Behind each connector of a leak sensing cable, a shell joins the rope to the housing, takes a 50 N pull and is tightened by hand to 1.5 N·m. From its mouth backward, the housing's 5/8-24 UNEF thread occupies 2 to 8.7 mm, against a shoulder as small as 17.2 mm across; on the plug the mouth must also retain a loose ring with a 17.6 mm bore; four 32 mm leads then need room for a slack turn before the rope, 5.6 by 4.5 mm, begins at 21.5 mm. Centred at 25.6 mm, a clamp insert 6.2 mm wide and 18.2 mm long comes in from one side, seats 3 mm above the axis and presses the rope from 0.4 mm below it, leaving 3.8 mm, with a 7.4 mm tongue and two 2.2 × 12 mm thread-forming screws 6.6 mm either side, heads 5.2 mm above the axis; 40,000 a year, V-0.

I injection mould the shell in PA6-GF30 V-0, 31.75 mm long, with the thread formed on a core that is spun out.

- **Mouth:** about 19.2 mm outside and 16.1 mm inside. It tightens on the housing's shoulder, and its rim overlaps the ring's lip.
- **Grip:** ten ribs bring the front to 21 mm across, for tightening by hand.
- **Chamber:** the bore narrows from the thread toward the rope behind 2 mm walls, leaving room for the leads' slack turn.
- **Saddle:** an 8.4 mm half-round, so its floor lies 4.2 mm below the axis and the gap under the insert is 3.8 mm. Its edges are rounded to spare the rope.
- **Window:** 6.4 mm wide, which guides the insert with 0.1 mm a side onto flat seats.
- **Screw holes:** 1.75 mm pilots give 5.5 mm of thread, 2.5 screw diameters, then open to 2.5 mm.

A slot from the rear cores the thick wall under the saddle, but unevenly: it leaves 0.9 mm above it, under the clamped rope, and 3.7 mm below, which may sink or hold voids beside 2 mm walls. The rim behind stops the slot from moving outward. It must give way to a pocket from below, 5.6 × 2.6 mm, ending 6.2 mm below the axis and drawn the same way as the screw holes' 2.5 mm pins. That leaves 2 mm under the saddle and 1.9 mm in front and behind.

CAD program (CadQuery, mm):

```python
"""Clamp shell."""

import math
import cadquery as cq

DRAFT = 0.6
SLOPE = math.tan(math.radians(DRAFT))
REAR_D, REAR_PITCH, REAR_PITCH_D, REAR_MINOR, REAR_ROOT, REAR_PLAY = 15.875, 25.4 / 24, 15.19, 14.85, 14.4, 0.08  # 5/8-24 UNEF; drawn in full, as the moulds form it
REAR_L = 8.7
THREADED = 10.4
CORED = 12.2
RIB_W, RIB_H = 1.9, 0.8
SHELL_D, SHELL_L, SHELL_WALL, SHELL_RIBS = 19.4, 31.75, 2, 10
GRIP_FROM, GRIP_TO = -1.3, -10.5
NECK_D, NECK_BLEND, RIM_D = 15.4, 0.8, 17.8
YOKE_D, YOKE_W, YOKE_Z, YOKE_FLAT = 20, 6.4, -25.6, 0.4
SADDLE_D = 8.4
WINDOW_Y = 3
JAW_EDGE = 0.4
POCKET_L = 5.6
SCREW_D = 2.2
SCREW_X = 6.6
PILOT_D = 1.75
CLEAR_D = 2.5
CORING_FLOOR = 1.5


def revolved(corners, rounds=()):
    """A solid about z from (r, z) corners; rounds lists (corner, radius)."""
    profile = cq.Sketch().polygon([*corners, corners[0]])
    for corner, radius in rounds:
        nearest = cq.selectors.NearestToPointSelector((*corners[corner], 0))
        profile = profile.reset().vertices(nearest).fillet(radius)
    return cq.Workplane("XZ").placeSketch(profile.reset()).revolve(360, (0, 0, 0), (0, 1, 0))


def drafted_bar(length, width, radius, z0, z1, grow=-1):
    """A bar with round corners along z, which narrows (or grows) by the draft from z0 to z1."""
    sections = []
    for z in (z0, z1):
        more = grow * abs(z - z0) * SLOPE
        section = cq.Sketch().rect(length + 2 * more, width + 2 * more).vertices().fillet(radius + more).reset()
        sections.append(section.moved(cq.Location(cq.Vector(0, 0, z))))
    return cq.Workplane("XY").placeSketch(*sections).loft()


def helical(lead, z, arc, *sides):
    """A thread's form between two (radius, half width) sides, from height z on +x, rising through arc degrees."""
    (r0, w0), (r1, w1) = sides
    path = cq.Wire.makeHelix(lead, lead * arc / 360, r0, center=cq.Vector(0, 0, z))
    return (
        cq.Workplane("XZ")
        .polyline([(r0, z - w0), (r1, z - w1), (r1, z + w1), (r0, z + w0)])
        .close()
        .sweep(path, isFrenet=True)
    )


def rear_grooves(male):
    """The rear thread's groove, turn by turn: in a housing, or half a pitch further back in a shell."""
    way, radii, start, turns = (1, (REAR_ROOT / 2 + 0.1, REAR_D / 2 + 0.03), 0, 7) if male else (-1, (REAR_MINOR / 2 - 0.1, REAR_D / 2 + 0.04), -0.5, 10)
    sides = [(r, (REAR_PITCH + REAR_PLAY) / 4 + way * (r - REAR_PITCH_D / 2) * math.tan(math.radians(30))) for r in radii]
    turn = helical(REAR_PITCH, start * REAR_PITCH - REAR_L - 0.2, 360, *sides)
    return [turn.translate((0, 0, k * REAR_PITCH)) for k in range(turns)]


def saddle_coring():
    """A blind slot from the rear in the wall under the saddle, which leaves 0.9 mm above it and 3.7 mm below."""
    back, floor = YOKE_Z - YOKE_W / 2, YOKE_Z + YOKE_W / 2 - CORING_FLOOR
    return drafted_bar(POCKET_L, 1.2, 0.5, back, floor).translate((0, -SADDLE_D / 2 - CORING_FLOOR, 0))


def window():
    """The opening in the shell's yoke that guides the insert."""
    bar = drafted_bar(YOKE_D + 2, YOKE_W, 0.5, WINDOW_Y, YOKE_D / 2 + 1, grow=1)
    return bar.rotate((0, 0, 0), (1, 0, 0), -90).translate((0, 0, YOKE_Z))


r, front, back = SHELL_D / 2, YOKE_Z + YOKE_W / 2, YOKE_Z - YOKE_W / 2
mouth, minor = REAR_D / 2 + 0.1, REAR_MINOR / 2
shell = revolved([(mouth, 0), (r + GRIP_TO * SLOPE, 0), (r, GRIP_TO), (r, GRIP_TO - 1), (NECK_D / 2, front + NECK_BLEND), (NECK_D / 2 + NECK_BLEND, front),
                  (YOKE_D / 2, front - 0.05), (YOKE_D / 2, back + 0.05), (RIM_D / 2, back), (RIM_D / 2, -SHELL_L), (RIM_D / 2 - SHELL_WALL, -SHELL_L),
                  (RIM_D / 2 - SHELL_WALL - 0.1, back), (SADDLE_D / 2, back), (SADDLE_D / 2, front), (NECK_D / 2 - SHELL_WALL, front),
                  (minor - 0.1, -CORED), (minor, -THREADED), (minor, minor - mouth)],
                 rounds=[(1, 0.4), (4, 1.5), (6, 0.6), (7, 0.6), (9, 1), (10, 0.5), (12, JAW_EDGE), (13, JAW_EDGE)])

rib = drafted_bar(2 * RIB_H, RIB_W, 0.6, GRIP_TO, GRIP_FROM).val()
shell = shell.union(cq.Workplane("XY").polarArray(r, 0, 360, SHELL_RIBS).eachpoint(lambda loc: rib.moved(loc)))

# a flat on each side of the yoke
yoke = cq.Workplane("XY", origin=(0, 0, YOKE_Z))
shell = shell.cut(yoke.pushPoints([(-YOKE_D / 2, 0), (YOKE_D / 2, 0)]).box(2 * YOKE_FLAT, YOKE_D, YOKE_W))

shell = shell.cut(window())
shell = shell.cut(cq.Workplane("XY", origin=(0, WINDOW_Y / 2, YOKE_Z)).box(SADDLE_D, WINDOW_Y, YOKE_W))
shell = shell.cut(saddle_coring())

shell = (
    shell.copyWorkplane(cq.Workplane("XZ", origin=(0, -YOKE_D / 2, 0)))
    .pushPoints([(-SCREW_X, YOKE_Z), (SCREW_X, YOKE_Z)])
    .cboreHole(PILOT_D, CLEAR_D, YOKE_D / 2 + WINDOW_Y - 2.5 * SCREW_D, YOKE_D / 2 + WINDOW_Y)
)

for groove in rear_grooves(male=False):
    shell = shell.cut(groove)

result = shell
```
